The visible top of a disinfection robot's cabinet needs a coloured cover sheet. It lies flat on a steel top, level with the cabinet's outside.

That outside is 475.9 mm across: four side arcs of R540 over 23° and four corner arcs of R150 over 67°, joined by 2 mm straights. Two separate side panels, 2 mm thick, lie in the same layer and finish flush. Each starts 166.75 mm from the centre, is 242.5 mm long, runs out to the cabinet's edge and has 11.25 mm inner corners.

In the middle stands the tower's foot, 276 mm in diameter, held by six M6 bolts on a 127.5 mm radius, at 30° from the line through the middles of the two panels and every 60° on. An O-ring of 239 mm outside diameter sits inside the bolts and passes through this layer. Open 254 nm lamps shine on the sheet, and it is wiped daily. 150 a year.

Direct UV-C rules out a bare plastic cover. I laser cut it from 5052 aluminium and powder coat it. The coat is a polymer too, and a common polyester or epoxy powder would chalk and fade under the lamps. So it must be a fluoropolymer powder, and a coated sample should be tried under a lamp before the first batch. At 2 mm it finishes flush with the side panels.

The outline repeats the cabinet's, so the edges line up. On each side a notch takes a panel with a 1.5 mm seam: it begins 165.25 mm from the centre, is 245.5 mm long and has 12.75 mm corners. The even seam leaves room for coating and for small errors in placing the panels.

The tower's foot holds the sheet down, so no screws show. Its 276 mm ring covers the bolt holes and the large opening, and 27 mm of deck remains between the ring and each notch. The bolt holes are 7 mm for M6. The opening is 240 mm, which leaves the O-ring free to seal on the parts above and below.

CAD program (build123d, mm):

```python
"""Deck."""

from functools import cache
from math import cos, degrees, radians, sin
from build123d import *

SIDE_R, CORNER_R, SIDE_ARC = 540, 150, 11.5
ROLL_LAND = 2  # straight between two rolled arcs of the cabinet
DECK_T = 2
DECK_SIDE, DECK_SEAM = (166, 244, 12), 1.5  # middle line of the seam round each side panel: inner edge, length, corner radius; then the seam's width
WELL_SEAT = 240
FOOT_BOLT_R = 127.5
CUT = Mode.SUBTRACT


def polar(r, angle):
    return r * cos(radians(angle)), r * sin(radians(angle))


def ring(r, count, start=0):
    return [polar(r, start + 360 * k / count) for k in range(count)]


def on_plan(run, offset=0, land=ROLL_LAND):
    """Point and heading of the outline, run along it from the middle of the front."""
    arc, far = radians(SIDE_ARC), abs(run)
    corner = (SIDE_R - CORNER_R) * sin(arc) + land * cos(arc)
    centre = (SIDE_R - CORNER_R) * cos(arc) - land * sin(arc) - corner
    if far <= SIDE_R * arc:
        a = far / SIDE_R
        x, y = (SIDE_R + offset) * sin(a), centre - (SIDE_R + offset) * cos(a)
    else:
        a = arc + max(far - SIDE_R * arc - land, 0) / CORNER_R
        x, y = corner + (CORNER_R + offset) * sin(a), -corner - (CORNER_R + offset) * cos(a)
    return (x, y, degrees(a)) if run >= 0 else (-x, y, -degrees(a))


def plan(offset=0, land=ROLL_LAND):
    """The outline of the body, offset outward."""
    x, y, _ = on_plan(-SIDE_R * radians(SIDE_ARC), offset, land)
    with BuildSketch() as outline:
        with BuildLine():
            at, way = Vector(x, y), Vector(polar(1, -SIDE_ARC))
            for radius, turn in [(SIDE_R, 2 * SIDE_ARC), (CORNER_R, 90 - 2 * SIDE_ARC)] * 4:
                arc = JernArc(at, way, radius + offset, turn)
                at, way = arc @ 1, arc % 1
                if land:
                    at = Line(at, at + way * land) @ 1
        make_face()
    return outline.sketch


def pierced(outline, holes):
    """An outline less round holes, given as (diameter, spots)."""
    with BuildSketch() as blank:
        add(outline)
        for d, spots in holes:
            with Locations(spots):
                Circle(d / 2, mode=CUT)
    return blank.sketch


FOOT_BOLTS = ring(FOOT_BOLT_R, 6, 30)
DECK_HOLES = [(WELL_SEAT, [(0, 0)]), (7, FOOT_BOLTS)]


def deck_bay(seam):
    """The right side panel's place in the deck, with half the seam added (1) or taken off (-1)."""
    x, length, corner, grow = *DECK_SIDE, seam * DECK_SEAM / 2
    with BuildSketch() as bay, Locations((x - grow, 0)):
        RectangleRounded(x, length + 2 * grow, corner + grow, align=(Align.MIN, Align.CENTER))
    return bay.sketch


@cache
def make_deck():
    with BuildPart() as deck:
        with BuildSketch(mode=Mode.PRIVATE) as blank:
            add(plan())
            add([deck_bay(1), Rot(0, 0, 180) * deck_bay(1)], mode=CUT)
        extrude(pierced(blank.sketch, DECK_HOLES), DECK_T)
    return deck.part


result = make_deck()
```
